- A neck on top of a satellite's pressure hull that carries the drive for its solar wings.
- Datum: its top face. The hull's domed head has a 380.4 mm opening, and its 7.9 mm wall lies 177 to 185 mm below the datum.
- The drive hangs inside, 357 mm across. Eight screw heads round it, 9 mm below the datum, bring it to 367 mm.
- The drive's lid is 430 mm across and flat underneath, with a 369.7 mm spigot 3 mm deep. It has 12 holes for M6 screws at a radius of 205 mm.
- The lid must come off for service and must seal.
- Loads: nitrogen at up to 1.2 bar; 10 kN down and 2.5 kN sideways at launch.
- The top face has to stay true, because it sets the wings' axis.
- Four a year.

The face is finished before the turret is welded in, so the weld must not disturb it. It lies 161 mm below the flange, with a plain tube between.

Hollow 6061-T6 bar is turned to 380 mm outside and 370 mm inside. The outside fits the dome's opening, and the bore centres the lid's spigot and clears the drive's wall by 6.5 mm and its screw heads by 1.5 mm. The tube reaches 43 mm below the dome's inner face.

The 5 mm wall isn't set by strength: 10 kN on 5900 mm² is under 2 MPa.

A flange 430 mm across and 16 mm thick holds the lid. The gas lifts the lid with 0.12 × π × 193² = 14 kN, or 1.2 kN for each M6 screw. The O-ring groove lies at a radius of 193 mm, inside the screws. Their threads can therefore go right through the flange without leaking.

The model, in CadQuery:

```python
"""Drive turret."""

import cadquery as cq

SEAL_WIDTH = 5.4
SEAL_DEPTH = 3.1
TURRET_BOLTS = (205, 12)
TURRET_SEAL = 193
TURRET = [
    (185, -228),
    (189, -228),
    (190, -227),
    (190, -16),
    (215, -16),
    (215, -1),
    (214, 0),
    (186, 0),
    (185, -1),
]

bolt_radius, bolt_count = TURRET_BOLTS

result = (
    cq.Workplane("XZ")
    .polyline(TURRET)
    .close()
    .revolve(360, (0, 0, 0), (0, 1, 0))
    .copyWorkplane(cq.Workplane("XY"))
    .circle(TURRET_SEAL + SEAL_WIDTH / 2)
    .circle(TURRET_SEAL - SEAL_WIDTH / 2)
    .cutBlind(-SEAL_DEPTH)
    .copyWorkplane(cq.Workplane("XY"))
    .polarArray(bolt_radius, 0, 360, bolt_count)
    .hole(6, 16)
)
```
